The front half of the enclosure round a drone's centre frame; a rear half meets it at y 0. Datum: the drone's vertical axis and the lower plate's top face. x across, y forward, z up.

- Two centre plates, with top faces at z 0 and z 170, have flanges that touch the wall's inside at x ±229 and y 339. M4 screws at x ±75 (front) and y 145 (sides), at z 11 and 181.
- Arm clamps and plate tabs, 114 mm wide, cross the wall's line up to z 170: on the x axis to both sides, and on the two forward rays that stand 60° from it.
- Two 5 mm petrol hoses cross the wall's line on each side, at y 63.5, z 10 and 19. A rubber strip on the wall's upright edge beside them stands 2 mm proud.
- The lid's rim comes down to z 292. Its front leans in by 10° from y 340 at z 297, with two M4 screws at x ±31, z 324, driven from outside.
- An antenna with a 6 mm threaded stem on each side: y 240, z 179.
- Keep rain off the electronics above z 170. A foam strip 4 mm high on the upper plate's edge presses on the wall's inside between the flanges, and tape closes the joint with the rear half.
- 60 a year.

The wall only sheds rain and carries the lid and two antennas, so 1 mm 5052-H32 is enough. The bends make it stiff.

In plan it follows the frame: two sides, two slanted corners and a front, with four upright bends of 6 mm inside radius. One sheet 301 mm high covers both plates, from z -6 to 295.

The arms would block a closed wall. Below z 171.5 I therefore cut away both slanted corners and the first 70 mm of each side, which leaves skirts hanging between the arms. Above that line only screw and antenna holes break the wall round the electronics.

A tab 100 mm wide at the top of the front leans in by 10° to lie against the lid. It has 5.4 mm holes for self-clinching M4 nuts, since nobody can reach behind it with the lid on. Eight 4.5 mm holes meet the plates' flanges, and two of 6.5 mm take the antennas. The wall is powder coated after bending.

The model, in build123d:

```python
"""Front wall. Heights are from the ground: the brief's z 0, the lower plate's top face, lies at 851."""

import math
from collections import namedtuple
from build123d import *

X, Y, Z = Vector(1, 0, 0), Vector(0, 1, 0), Vector(0, 0, 1)
SIDES = (1, -1)
CORNERS = ((1, 1), (-1, 1), (-1, -1), (1, -1))
CLEAR = {3: 3.4, 4: 4.5, 5: 5.5, 6: 6.6, 8: 9}  # ISO 273 medium
ARM_Z = 935
ROOT_H = 84
PLATE_T = 2
FLANGE_SCREW = 11
BELLY_Z, DECK_Z = ARM_Z - ROOT_H - PLATE_T, ARM_Z + ROOT_H + PLATE_T
HULL_X, HULL_Y, HULL_FRONT, HULL_SIDE = 230, 340, 126, 280
HULL_T, HULL_R, HULL_BOTTOM, HULL_TOP = 1, 6, 845, 1146
END_SCREW_X, SIDE_SCREW_Y, SIDE_WINDOW = 75, 145, 70
LID_SLOPE = 10
LID_SCREW_X, LID_SCREW_UP, LID_TAB = 31, 27, (100, 40)
WHIP_AT = (-240, 1030)


def sin(a):
    return math.sin(math.radians(a))


def cos(a):
    return math.cos(math.radians(a))


def tan(a):
    return math.tan(math.radians(a))


Bore = namedtuple("Bore", "kind d at along depth through pitch", defaults=(False, 0))


def drilled(d, at, along, depth, through=True):
    return Bore("drill", d, Vector(at), Vector(along), depth, through)


def pilot(hole):
    """Diameter and full depth of the drill that goes first."""
    if hole.kind == "tap":
        return hole.d - hole.pitch, hole.depth + 2 * hole.pitch
    return (round(hole.d - 0.25, 1) if hole.d < 13 else round(hole.d) - 0.25, hole.depth + 1) if hole.kind == "ream" else (hole.d, hole.depth)


def cut_holes(holes):
    for hole in holes:
        rod(hole.d, hole.at - hole.along * 3, hole.at + hole.along * hole.depth, Mode.SUBTRACT)
        if not hole.through and hole.kind != "flat":
            d, depth = pilot(hole)
            turned([(0, 0), (d / 2, 0), (d / 2, depth), (0, depth + d / 2 / tan(59))], Plane(hole.at, z_dir=hole.along), Mode.SUBTRACT)


def outline(points):
    """A face through corners (x, y) or (x, y, radius)."""
    corners, edges = [], []
    for k, p in enumerate(points):
        here, r = Vector(*p[:2]), p[2] if len(p) > 2 else 0
        back, on = ((Vector(*points[j % len(points)][:2]) - here).normalized() for j in (k - 1, k + 1))
        half = math.acos(max(-1, min(1, back.dot(on)))) / 2
        reach = r / math.tan(half)
        corners.append((here + back * reach, here + (back + on).normalized() * (r / math.sin(half) - r) if r else None, here + on * reach))
    for (start, middle, end), following in zip(corners, corners[1:] + corners[:1]):
        if middle is not None:
            edges.append(Edge.make_three_point_arc(start, middle, end))
        if (following[0] - end).length > 1e-6:
            edges.append(Edge.make_line(end, following[0]))
    face = Face(Wire(edges))
    return face if face.normal_at().Z > 0 else -face


def rounded(w, h, r=0, x=0, y=0):
    return outline([(x + sx * w / 2, y + sy * h / 2, r) for sx, sy in CORNERS])


def bent(line, t, r):
    """The section of a sheet that lies on the left of a line, with inside radius r."""
    points, near, far = [Vector(*p) for p in line], [], []
    for k, p in enumerate(points):
        ways = [(b - a).normalized() for a, b in zip(points[max(k - 1, 0):k + 1], points[max(k, 1):k + 2])]
        left = Z.cross(ways[0] + ways[-1]).normalized()
        q = p + left * (t / left.dot(Z.cross(ways[0])))
        turn = ways[0].cross(ways[-1]).Z
        radii = (0, 0) if abs(turn) < 1e-9 else (r + t, r) if turn > 0 else (r, r + t)
        near.append((p.X, p.Y, radii[0]))
        far.append((q.X, q.Y, radii[1]))
    return outline(near + far[::-1])


def prism(face, start, end, plane=Plane.XY, mode=Mode.ADD):
    extrude(plane.offset(start) * face, amount=end - start, dir=plane.z_dir, mode=mode)


def block(xs, ys, zs, r=0, mode=Mode.ADD):
    prism(rounded(abs(xs[1] - xs[0]), abs(ys[1] - ys[0]), r, sum(xs) / 2, sum(ys) / 2), min(zs), max(zs), mode=mode)


def rod(d, a, b, mode=Mode.ADD):
    a, b = Vector(a), Vector(b)
    add(Solid.make_cylinder(d / 2, (b - a).length, Plane(a, z_dir=b - a)), mode=mode)


def turned(profile, plane=Plane.XY, mode=Mode.ADD):
    """Revolves corners (radius, height) about the plane's normal."""
    section = Plane(plane.origin, x_dir=plane.x_dir, z_dir=-plane.y_dir) * outline(profile)
    revolve(section, Axis(plane.origin, plane.z_dir), mode=mode)


ALONG_X = Plane.YZ  # sketch x is y, sketch y is z
WALL_SCREWS = [(Vector(sx * END_SCREW_X, sy * HULL_Y, 0), Y * sy) for sx, sy in CORNERS] + [(Vector(sx * HULL_X, sy * SIDE_SCREW_Y, 0), X * sx) for sx, sy in CORNERS]
CLINCH_HOLE = 5.4
TAB_FOOT = HULL_TOP + 2  # the lid's tab leans in from here
LID_OUT = Vector(0, cos(LID_SLOPE), sin(LID_SLOPE))
LID_SCREWS = [Vector(s * LID_SCREW_X, HULL_Y - LID_SCREW_UP * sin(LID_SLOPE), TAB_FOOT + LID_SCREW_UP * cos(LID_SLOPE)) for s in SIDES]


def wall():
    """Half of the enclosure, about +y; its skirts hang between the arms."""
    window_top = DECK_Z + 1.5
    with BuildPart() as part:
        line = [(HULL_X, 0.25), (HULL_X, HULL_SIDE), (HULL_FRONT, HULL_Y), (-HULL_FRONT, HULL_Y), (-HULL_X, HULL_SIDE), (-HULL_X, 0.25)]
        prism(bent(line, HULL_T, HULL_R), HULL_BOTTOM, HULL_TOP)
        tip = (HULL_Y - LID_TAB[1] * sin(LID_SLOPE), TAB_FOOT + LID_TAB[1] * cos(LID_SLOPE))
        prism(bent([(HULL_Y, HULL_TOP - 5), (HULL_Y, TAB_FOOT), tip], HULL_T, HULL_R), -LID_TAB[0] / 2, LID_TAB[0] / 2, ALONG_X)
        for s in SIDES:
            block((s * (HULL_FRONT - 6), s * (HULL_X + 1)), (HULL_SIDE - 8, HULL_Y + 1), (HULL_BOTTOM, window_top), mode=Mode.SUBTRACT)
            block((s * (HULL_X - 2), s * (HULL_X + 1)), (0, SIDE_WINDOW), (HULL_BOTTOM, window_top), mode=Mode.SUBTRACT)
        levels = (BELLY_Z + PLATE_T + FLANGE_SCREW, DECK_Z + FLANGE_SCREW)
        cut_holes([drilled(CLEAR[4], at + Z * z, -out, 2) for at, out in WALL_SCREWS if at.Y > 0 for z in levels])
        cut_holes([drilled(CLINCH_HOLE, at, -LID_OUT, 2) for at in LID_SCREWS])
    return part.part


with BuildPart() as part:
    add(wall())
    cut_holes([drilled(6.5, (s * HULL_X, -WHIP_AT[0], WHIP_AT[1]), -X * s, 2) for s in SIDES])  # the antennas' bulkheads

result = part.part
```
